Wanted: a cover for the belt opening in the end of an aluminium block, to keep carton scraps out. One axis uses four, so 6,000 a year.

Measure from midway between the two guide rods. On the two fixed blocks that is the middle of the end face, which is 35 mm wide; on the sliding block it lies 1 mm below the middle. The opening is 17 wide and 25 high, in the middle of the face. Two belt strands come out of it at z = ±8.9, each 10 wide and 1.4 thick. Guide rods of 14 mm, in 16 mm bushes, stand at z = ±25. Two rubber buffers hold the cover: heads 6 mm, stems 3.1 mm and 6 mm long, at y = 10.5, z = -14 and y = -10.5, z = 14. The stems must still grip in the block behind.

The cover has to come off and go back while the belt is tight, and the belt must never rub on it. Blocks meet buffer to buffer at the end of travel.

A closed slot would trap the belt, so each of the two slots needs a way out to the side. I make the slots 14.4 x 5 mm, which leaves 2.2 mm beside the belt. From each, a 3 mm gap runs to the same edge. The cover moves off the face and then sideways, with about 0.8 mm above and below the strand.

The plate is 28 x 35 mm, enough to cover the opening, with round cut-outs of 19 mm diameter to clear rods and bushes. At 2 mm thick it leaves 4 mm of each buffer stem in the block. The stem holes are 3.4 mm, so the stems grip the block and not the cover.

Glass-filled PA6 keeps the long fingers beside the gaps stiff, and 6,000 a year pays for a mould. Both faces have the same 0.4 mm chamfer, so either may point outward, as at the two ends of a block.

CAD program (CadQuery, mm):

```python
"""Carriage cover, drawn flat: x and y here are the brief's y and z, and z is the thickness."""

import cadquery as cq

ROD_PITCH = 50
COVER_W, COVER_T = 28, 2
INNER_H, ROD_ROOM = 35, 19        # the cover's height, and its cut-outs round the rods
BUFFER_Y, BUFFER_Z = 10.5, 14     # buffers at two opposite corners, from the middle
PORT_D = 3
BELT_SLOT_W, BELT_SLOT_H, BELT_SLOT_Z = 14.4, 5, 8.9
BELT_GAP = 3                      # way in for the belt, so that the cover slides over it


def belt_cover():
    """Cover on the ends that the belt runs through; both belt slots open to the same side."""
    return (
        cq.Workplane("XY")
        .box(COVER_W, INNER_H, COVER_T, centered=(True, True, False))
        .edges("|Z").fillet(1.5)
        .pushPoints([(0, ROD_PITCH / 2), (0, -ROD_PITCH / 2)])
        .circle(ROD_ROOM / 2)
        .cutThruAll()
        .pushPoints([(0, way * BELT_SLOT_Z) for way in (-1, 1)])
        .rect(BELT_SLOT_W, BELT_SLOT_H)
        .cutThruAll()
        .pushPoints([(-COVER_W / 2, way * BELT_SLOT_Z) for way in (-1, 1)])
        .rect(COVER_W, BELT_GAP)
        .cutThruAll()
        .faces("|Z").edges().chamfer(0.4)
        # the buffer holes stay sharp
        .pushPoints([(i * BUFFER_Y, -i * BUFFER_Z) for i in (-1, 1)])
        .circle(PORT_D / 2 + 0.2)
        .cutThruAll()
    )


result = belt_cover()
```
